The lamps of a laboratory generator shine through an opal film on a raised island. We need the top layer that frames them, hides the openings' edges and marks the output limit for fine probes.

Datum: the panel's centre, x to the right and y up the slope. The opal film is 148 mm wide, with corners of 6 mm radius. Its front edge is an arc from y = 46 at the sides to 37 in the middle; its back edge runs from 103 to 112. Cover it exactly. The openings beneath are one of 85 × 6.5 mm centred at (0, 89), for a ten-lamp output bar, and three of 17 × 9 mm at (-44, 63.5), (0, 52) and (44, 63.5).

Fine probes mustn't be driven past half output, which is the middle of the bar. The surface is wiped with detergent and 70% ethanol, so the mark must not wipe off. Quantity: 1,000 a year.

Wiping with ethanol rules out a plain printed mark, so the mark is engraved. Polyester film stands up to the wiping. One laser engraves the mark and cuts the outline from adhesive-backed film in the same set-up, without a die.

The film is 0.5 mm thick, and the engraving goes 0.3 mm deep, which leaves 0.2 mm beneath it. The outline repeats that of the opal film.

The windows are 82 × 3.5 mm for the bar and 14 × 6 mm for the lamps. Each is 1.5 mm smaller all round than the opening below, so the opening's edge stays hidden even if the film is laid slightly off.

The limit mark stands under the middle of the bar, at x = 0: a line 6.5 mm long and 0.5 mm wide, with a dot at its upper end. The dot is made of three short crossed strokes and ends about 1.6 mm below the window, so the thin edge there stays whole.

The part in OpenSCAD (millimetres):

```openscad
// Indicator overlay.

$fn = 96;

ISLAND_FRONT = 37;
ISLAND_BACK = 112;
ISLAND_HALF = 74;
ISLAND_SAG = 9;
FILM = 0.5;
TICK_W = 0.5;
TICK_DEPTH = 0.3;
BAR_Y = 89;
BAR_W = 82;
BAR_H = 3.5;
LIMIT_L = 6;
LAMPS = [[-44, 63.5], [0, 52], [44, 63.5]];
LAMP_W = 14;
LAMP_H = 6;
eps = 0.01;

function polar(r, angle) = r * [cos(angle), sin(angle)];

module island_outline() {
    // radius of the bowed front and back, from chord and sag
    bow = (pow(ISLAND_HALF, 2) + pow(ISLAND_SAG, 2)) / (2 * ISLAND_SAG);
    offset(r = 6) offset(delta = -6)
        intersection() {
            translate([0, ISLAND_FRONT + bow]) circle(bow, $fn = 720);
            translate([0, ISLAND_BACK - bow]) circle(bow, $fn = 720);
            translate([-ISLAND_HALF, ISLAND_FRONT])
                square([2 * ISLAND_HALF, ISLAND_BACK - ISLAND_FRONT]);
        }
}

module rounded_rectangle(w, h, r) {
    offset(r = r) square([w - 2 * r, h - 2 * r], center = true);
}

module window_outlines() {
    translate([0, BAR_Y]) rounded_rectangle(BAR_W, BAR_H, 0.3);
    for (p = LAMPS)
        translate(p) rounded_rectangle(LAMP_W, LAMP_H, 0.3);
}

module stroke(ends) {
    hull()
        for (p = ends)
            translate(p) circle(d = TICK_W);
}

// The microtip limit, under the middle of the output bar; three short strokes make the dot at its head.
head = [0, BAR_Y - BAR_H - 0.5];
ticks = concat(
    [[head, head - [0, LIMIT_L]]],
    [for (a = [0, 60, 120]) [head - polar(0.4, a), head + polar(0.4, a)]]
);

difference() {
    linear_extrude(FILM)
        difference() {
            island_outline();
            window_outlines();
        }
    translate([0, 0, FILM - TICK_DEPTH])
        linear_extrude(TICK_DEPTH + eps)
            for (ends = ticks)
                stroke(ends);
}
```
